- Floor for the electronics in a drone's nose; it also stops the spray tank from sliding forward. 400 a year, outdoors.
- Datum: the aircraft's centre on top of the frame; nose toward −y.
- Frame, M4: (±180, −130), (±180, −165), (±90, −249.5).
- Power board on four M3 supports: (±34, −139), (±34, −205).
- Flight controller, 0.34 kg, on M4 gel mounts: (±52, −263), (±52, −293).
- Radio and receiver, M3 from below: x = ±72 and ±112, y = −279.
- Hood, M4 from below: (±194.5, −140), (±194.5, −175).
- Tank: flat front at y = −112, from 6 mm above the frame, 352 mm wide. It weighs 25 kg full, must be held at 1 g, and lifts straight out.
- Cables pass down within x = ±(114 to 168), y = −216 to −128, and near the centre at y = −229.

All the equipment bolts to one plane, so a flat sheet does most of the work: 2 mm 5052, laser cut with every hole and window in one pass. Only the tank needs something upright. The rear edge is bent up into a 20 mm lip with its face at y = −113.5, which leaves the tank 1.5 mm of play to lift out.

At 1 g the tank pushes with 245 N near the lip's top. That bends it with 245 × 18 = 4,400 N·mm over 352 mm of width, or about 19 MPa.

The sheet runs some 49 mm past the front frame beam, to carry the flight controller, the radio and the receiver. The power board's supports are clinched into 5.4 mm holes, so no nuts are needed beneath. Two side windows and a 64 × 18 mm slot pass the cables, with rounded corners that take rubber edging.

The model, in CadQuery:

```python
"""Nose deck."""

from math import sqrt
import cadquery as cq

SIDES = (-1, 1)
CLEAR = {2: 2.4, 3: 3.4, 4: 4.5, 5: 5.5, 6: 6.6}  # clearance holes, ISO 273
MOTOR_X = 652
MOTOR_Y = 721.5
BEAM_W = 20
BEAM_X = 180
BEAM_Y = BEAM_X + MOTOR_Y - MOTOR_X
FRAME_FRONT = BEAM_Y + BEAM_W / 2
DECK_T = 2
DECK_HALF = 191
DECK_SCREWS = [(s * BEAM_X, -y) for s in SIDES for y in (130, 165)] + [(s * 90, -BEAM_Y) for s in SIDES]
TANK_FRONT = -112
TANK_STOP_H = 20
TANK_PLAY = 1.5
HOOD_SCREWS = [(s * 194.5, y) for s in SIDES for y in (-140, -175)]
POWER_AT = (0, -172)
STANDOFF_D = 5.4
POWER_HOLES = [(a * 34, b * 33) for a in SIDES for b in SIDES]
BOX_AT = (0, -278)
DAMPERS = [(a * 52, b * 15) for a in SIDES for b in SIDES]
MODULE_AT = (92, -279)
MODULE_SCREW = 20
DECK_HOLE_Y = -229
DECK_WINDOW = [(114, -216, 5), (138, -216, 5), (138, -199, 4), (168.5, -199, 5), (168.5, -128, 5), (114, -128, 5)]  # for the harness


def both(half):
    """An outline that is symmetric about x = 0, from its right half."""
    return half + [(-x, y, r) for x, y, r in reversed(half)]


def plate(points, thickness):
    """A plate with corners at (x, y, corner radius)."""
    body = cq.Workplane("XY").polyline([(x, y) for x, y, r in points]).close().extrude(thickness)
    for x, y, r in points:
        if r:
            body = body.edges(cq.selectors.NearestToPointSelector((x, y, thickness / 2))).fillet(r)
    return body


def shifted(points, by):
    return [(x + by[0], y + by[1]) for x, y in points]


MODULE_SCREWS = [(s * MODULE_AT[0] + t * MODULE_SCREW, MODULE_AT[1]) for s in SIDES for t in SIDES]
DECK_FLAT = TANK_FRONT - TANK_PLAY - 2 * DECK_T


def tank_stop(start, t, half_width):
    """A lip that is bent up from a deck's edge, toward +y."""
    bend = 2 * t  # outer radius
    c = sqrt(0.5)
    return (
        cq.Workplane("YZ")
        .moveTo(start, 0)
        .threePointArc((start + bend * c, bend - bend * c), (start + bend, bend))
        .lineTo(start + bend, TANK_STOP_H)
        .lineTo(start + t, TANK_STOP_H)
        .lineTo(start + t, bend)
        .threePointArc((start + t * c, bend - t * c), (start, t))
        .close()
        .extrude(half_width, both=True)
    )


def nose_deck_flat():
    plan = both([
        (58, -308.5, 8),
        (126, -296, 6),
        (126, -FRAME_FRONT + 1, 4),
        (142, -FRAME_FRONT + 1, 4),
        (142, -207, 4),
        (202.5, -207, 4),
        (202.5, -134, 4),
        (DECK_HALF, -134, 2),
        (DECK_HALF, DECK_FLAT, 0),
    ])
    deck = (
        plate(plan, DECK_T)
        .copyWorkplane(cq.Workplane("XY", origin=(0, 0, DECK_T)))
        .pushPoints(DECK_SCREWS + shifted(DAMPERS, BOX_AT))
        .hole(CLEAR[4])
        .pushPoints(HOOD_SCREWS)
        .hole(CLEAR[5])
        .pushPoints(MODULE_SCREWS)
        .hole(CLEAR[3])
        .pushPoints(shifted(POWER_HOLES, POWER_AT))
        .hole(STANDOFF_D)
    )
    for s in SIDES:
        deck = deck.cut(plate([(s * x, y, r) for x, y, r in DECK_WINDOW], DECK_T))
    slot = cq.Workplane("XY").center(0, DECK_HOLE_Y).rect(64, 18).extrude(DECK_T).edges("|Z").fillet(2)
    return deck.cut(slot)


result = nose_deck_flat().union(tank_stop(DECK_FLAT, DECK_T, DECK_HALF))
```
